- What it does: closes part of a robot hull's flank against rain and mud. It carries no load but its own weight and brushing twigs.
- Datum: hull middle; x toward the hull's end, y outward, z from the ground (mm).
- Top edge meets the deck's rim at z = 537, along y = 275 up to x = 337, then 195 at x = 497 and 180 at x = 686.
- At x = 105 it butts against a longer shell with the same section. A strap 50 wide and 80 high is bonded behind both, centred at z = 402.
- Fixing rail behind it: outer face at y = 272, M5 threads at x = 216 and 300, z = 500.
- Lower edge continues the longer shell's arc: radius 1,900, lowest at z = 353 at x = 0.
- Sun and frost all year.
- Needed: 60 a year.

A light, weatherproof skin with a few flat facets suits vacuum forming: 60 a year need only a simple buck, and ASA stands sunlight without paint. The skin is 3 mm, so its inner face lies on the fixing rail at y = 272.

The section has an upright band above z = 452 and a skirt that slopes in below it by 1 in 2. The band takes the two screws, in 5.5 mm holes. The skirt gives the strap a flat face to bond to. Main creases are rounded, so the sheet is not drawn thin over a sharp edge.

A router trims the outline after forming. The top stops 0.5 mm below the deck's rim. The butt end stops 0.25 mm short of the seam's middle, half of a 0.5 mm gap. The hem follows the arc, so the shell is about 180 mm high at the seam and 55 mm at its end.

The far end has a third fixing, against brushing twigs. The fixing rail's last screw is at x = 300, and from about x = 394 on, where the skirt runs out, the shell is 3 mm sheet with no lengthwise crease: with those two screws alone, 5 N at its tip would bend it out by about 70 mm. A third screw at x = 620, z = 475 keeps that under 10 mm. Its slot, 5.5 mm high and 10 mm long, leaves the ASA room to grow and shrink. The screw, M5 x 25, goes through a 13 mm spacer into the frame's upper rail, whose outer face lies at y = 163; the frame's designer is asked for an M5 thread there.

The shell leans 7 degrees to this screw. So the spacer, 12 mm across, and a 3 mm washer under the head are of EPDM rubber, which takes up the lean. The screw is driven only until the washer grips, and threadlocker in the rail's thread keeps it there.

The part in CadQuery (millimetres):

```python
"""Short side shell."""

import math
import cadquery as cq

CLEAR = {3: 3.4, 4: 4.5, 5: 5.5, 6: 6.6, 8: 9}
CROSS_Z = 500
SKIN_T, SKIN_Y, SKIN_END, SHOULDER_Z, CREASE_Z, CREASE_X = 3, 275, 686, 537, 452, 337
SKIRT_SLOPE, TAPER, NECK_X, NECK_TAPER, NECK_LEAN, HEM_Z, HEM_R = 0.5, 0.5, 497, 0.08, 0.1, 353, 1900
CREASE_R = 8
BAND_SCREW_X, SEAM = (216, 300), 0.5
SHELL_SEAM_X = 105
END_SCREW, END_SLOT_LONG = (620, 475), 10  # x and z of the third screw, into the frame's upper rail
BACK_Y = 140

NECK_Y = SKIN_Y - TAPER * (NECK_X - CREASE_X)


def behind(point, normal, inset):
    """A block that fills the space behind a plane."""
    plane = cq.Plane(origin=point, normal=normal)
    return cq.Workplane(plane).workplane(offset=-inset).rect(3000, 3000).extrude(-1000)


def side_outline(inset, margin=0):
    """The side shell as seen from the side: straight on top, with an arc for its hem."""
    start, end = SHELL_SEAM_X + SEAM / 2 - margin, SKIN_END + margin
    top, r = SHOULDER_Z - SEAM + margin, HEM_R + margin

    def hem(x):
        return x, HEM_Z + HEM_R - math.sqrt(r**2 - x**2)

    return (
        cq.Workplane("XZ", origin=(0, SKIN_Y - inset, 0))
        .moveTo(*hem(start))
        .threePointArc(hem((start + end) / 2), hem(end))
        .lineTo(end, top)
        .lineTo(start, top)
        .close()
        .extrude(SKIN_Y - inset - BACK_Y + margin)
    )


def side_body(inset, margin=0):
    """All behind the side shell's face: upright band, skirt under the crease, taper and neck."""
    outline = side_outline(inset, margin)
    middle = outline.intersect(
        behind((0, SKIN_Y, CREASE_Z), (0, 1, -SKIRT_SLOPE), inset)
    ).intersect(behind((CREASE_X, SKIN_Y, CREASE_Z), (TAPER, 1, 0), inset))
    neck = outline.intersect(
        behind((NECK_X, NECK_Y, SHOULDER_Z), (NECK_TAPER, 1, -NECK_LEAN), inset)
    )

    # the valley between taper and neck, then the three creases that meet at the band's corner
    corner = cq.Vertex.makeVertex(CREASE_X, SKIN_Y, CREASE_Z)
    return (
        middle.union(neck)
        .edges(cq.selectors.NearestToPointSelector((NECK_X + 13, NECK_Y - 7, 480)))
        .fillet(2 * CREASE_R + inset)
        .edges()
        .filter(lambda e: e.distance(corner) < 5)
        .fillet(CREASE_R - inset)
    )


band_holes = (
    cq.Workplane("XZ", origin=(0, SKIN_Y, 0))
    .pushPoints([(x, CROSS_Z) for x in BAND_SCREW_X])
    .circle(CLEAR[5] / 2)
    .extrude(SKIN_Y)
)

# a slot, so that the ASA can grow and shrink
end_slot = (
    cq.Workplane("XZ", origin=(0, SKIN_Y, 0))
    .pushPoints([END_SCREW])
    .slot2D(END_SLOT_LONG, CLEAR[5])
    .extrude(SKIN_Y)
)

result = side_body(0).cut(side_body(SKIN_T, 5)).cut(band_holes).cut(end_slot)
```
